- Closes the back of a mains-powered benchtop PCR instrument, carries its mains inlet and lets out warm air. It comes off for service.
- Datum (mm): x from the mid-plane, seen from the front; z up from the bench.
- Chassis posts: M4 threads at x ±120, z 90 and 225.
- Opening in the shells: 286 wide at z 160, from z 33.5 to 334, with curved sides and round corners.
- Mains inlet: snaps into a 27.5 wide x 47.5 high cut-out in 2 mm sheet, centred x -70, z 110. Its earth lead needs an M4 stud at x -70, z 155.
- USB type B socket, 12 x 11, centred x 30, z 55, on the board behind.
- Exhaust duct: mouth x -48 to 79, z 90 to 143.5; at most 87 m³/h.
- Touchable; wiped with 70% ethanol.
- Yearly number: 1,500.

This is a flat plate with many openings, so it is laser-cut, from 2 mm aluminium 5052-H32. The inlet's snaps set the thickness. Aluminium suits the many cut edges in view, which would be bare steel on galvanised sheet and could rust.

- Sixteen upright slots, 48 x 5 mm, stand within the duct's mouth. They open 16 x 235 = 3,750 mm², so 87 m³/h leaves at 0.02417 / 0.00375 = 6.4 m/s. At 5 mm they are too narrow for a finger.
- Three more such slots beside the duct, and two rows of 26 slots higher up, ventilate the rest of the housing.
- The outline follows the shells' opening with 0.5 mm of gap, so the panel comes out without moving them.
- The USB opening is 14 x 13 mm, 1 mm clear of the socket on each side.
- The 4.8 mm screw holes give the M4 screws 0.4 mm of play to each side.
- A person can touch this metal beside a mains inlet, so it has its own earth stud.

The part in FreeCAD (millimetres):

```python
"""Rear panel."""

import math
import FreeCAD as App
import Part
from FreeCAD import Vector

WAIST = 160
SHELL = 165, (150.5, 344.5), 356, 38, (143, 11.5), 33.5
REAR_RIM = 22
SHEET = 2
FLOOR_Z = 38
BACK_Y = 411
REAR_SCREWS = [(x, z) for x in (-120, 120) for z in (90, 225)]
PLATE_Z = 143.5
PANEL_EARTH = (-70, 155)
INLET_AT = (-70, 110)
USB_X = 30
DUCT_HALF = 79
EXHAUST_X = (-48, DUCT_HALF)
EXHAUST_Z = 90
BOARD_T, STANDOFF_H = 1.6, 10
MAIN_AT = (59, 317, FLOOR_Z + STANDOFF_H)


def grid(dx, dy, nx=2, ny=2, at=(0, 0)):
    return [(at[0] + (i - (nx - 1) / 2) * dx, at[1] + (j - (ny - 1) / 2) * dy) for i in range(nx) for j in range(ny)]


def arc_points(centre, radius, start, end):
    """Start, middle and end of an arc between two unit directions from its centre."""
    return [centre + d * radius for d in (start, (start + end).normalize(), end)]


def section(sizes, inset):
    """Barrel sides, crowned top and round corners, seen from the front."""
    half, (sx, sz), crown, shoulder_r, (hx, hz), hip_r = sizes
    upper_r = ((half - sx) ** 2 + (sz - WAIST) ** 2) / (2 * (half - sx))
    lower_r = ((half - hx) ** 2 + (WAIST - hz) ** 2) / (2 * (half - hx))
    crown_r = (sx ** 2 + (crown - sz) ** 2) / (2 * (crown - sz))
    upper = Vector(half - upper_r, 0, WAIST)
    lower = Vector(half - lower_r, 0, WAIST)
    top = Vector(0, 0, crown - crown_r)

    # the shoulder touches the upper side and the crown from within
    u = top - upper
    d = u.Length
    u.normalize()
    along = ((upper_r - shoulder_r) ** 2 - (crown_r - shoulder_r) ** 2 + d ** 2) / (2 * d)
    across = math.sqrt((upper_r - shoulder_r) ** 2 - along ** 2)
    shoulder = upper + u * along + Vector(-u.z, 0, u.x) * across

    # the hip touches the lower side and the flat bottom
    hip_z = hz + hip_r
    hip = Vector(lower.x + math.sqrt((lower_r - hip_r) ** 2 - (WAIST - hip_z) ** 2), 0, hip_z)

    down, out = Vector(0, 0, -1), Vector(1, 0, 0)
    to_hip = (hip - lower).normalize()
    to_shoulder = (shoulder - upper).normalize()
    to_crown = (shoulder - top).normalize()
    arcs = [  # concentric arcs
        arc_points(hip, hip_r - inset, down, to_hip),
        arc_points(lower, lower_r - inset, to_hip, out),
        arc_points(upper, upper_r - inset, out, to_shoulder),
        arc_points(shoulder, shoulder_r - inset, to_shoulder, to_crown),
    ]
    edges = [Part.Arc(*[Vector(s * p.x, 0, p.z) for p in points]).toShape() for s in (1, -1) for points in arcs]
    a, b = arcs[0][0], arcs[-1][2]
    edges.append(Part.LineSegment(Vector(-a.x, 0, a.z), a).toShape())
    edges.append(Part.Arc(b, Vector(0, 0, crown - inset), Vector(-b.x, 0, b.z)).toShape())
    return Part.Face(Part.Wire(Part.sortEdges(edges)[0]))


def holes(*sizes, depth=SHEET + 1):
    """Round holes both ways from the panel's front."""
    return [
        Part.makeCylinder(d / 2, 2 * depth, Vector(x, BACK_Y - depth, z), Vector(0, 1, 0))
        for d, places in sizes
        for x, z in places
    ]


def slot(length, width, at, depth=SHEET + 1):
    """Upright slot with round ends."""
    x, z = at
    y = BACK_Y - depth
    r = width / 2
    h = length / 2 - r
    a, b = Vector(x + r, y, z + h), Vector(x - r, y, z + h)
    c, d = Vector(x - r, y, z - h), Vector(x + r, y, z - h)
    wire = Part.Wire([
        Part.Arc(a, Vector(x, y, z + h + r), b).toShape(),
        Part.LineSegment(b, c).toShape(),
        Part.Arc(c, Vector(x, y, z - h - r), d).toShape(),
        Part.LineSegment(d, a).toShape(),
    ])
    return Part.Face(wire).extrude(Vector(0, 2 * depth, 0))


def window(width, height, at, depth=SHEET + 1):
    """Rectangular opening centred on a place."""
    return Part.makeBox(width, 2 * depth, height, Vector(at[0] - width / 2, BACK_Y - depth, at[1] - height / 2))


mouth = sum(EXHAUST_X) / 2, (EXHAUST_Z + PLATE_Z) / 2
panel = section(SHELL, REAR_RIM + 0.5).translated(Vector(0, BACK_Y, 0)).extrude(Vector(0, SHEET, 0))

cuts = [slot(48, 5, at) for at in grid(7.5, 0, 16, 1, mouth) + grid(7.5, 0, 3, 1, (100, mouth[1]))]
cuts += [slot(56, 4, at) for at in grid(8, 70, 26, 2, (0, 245))]
cuts.append(window(27.5, 47.5, INLET_AT))  # IEC 60320 C14 inlet
usb = window(14, 13, (USB_X, MAIN_AT[2] + BOARD_T + 5.5))  # USB type B
cuts.append(usb.makeFillet(1, [e for e in usb.Edges if e.BoundBox.YLength > 1]))
cuts += holes((4.8, REAR_SCREWS), (4, [PANEL_EARTH]))  # the 4 mm hole stays plain, for a self-clinching M4 stud

result = panel.cut(cuts)
Part.show(result)
```
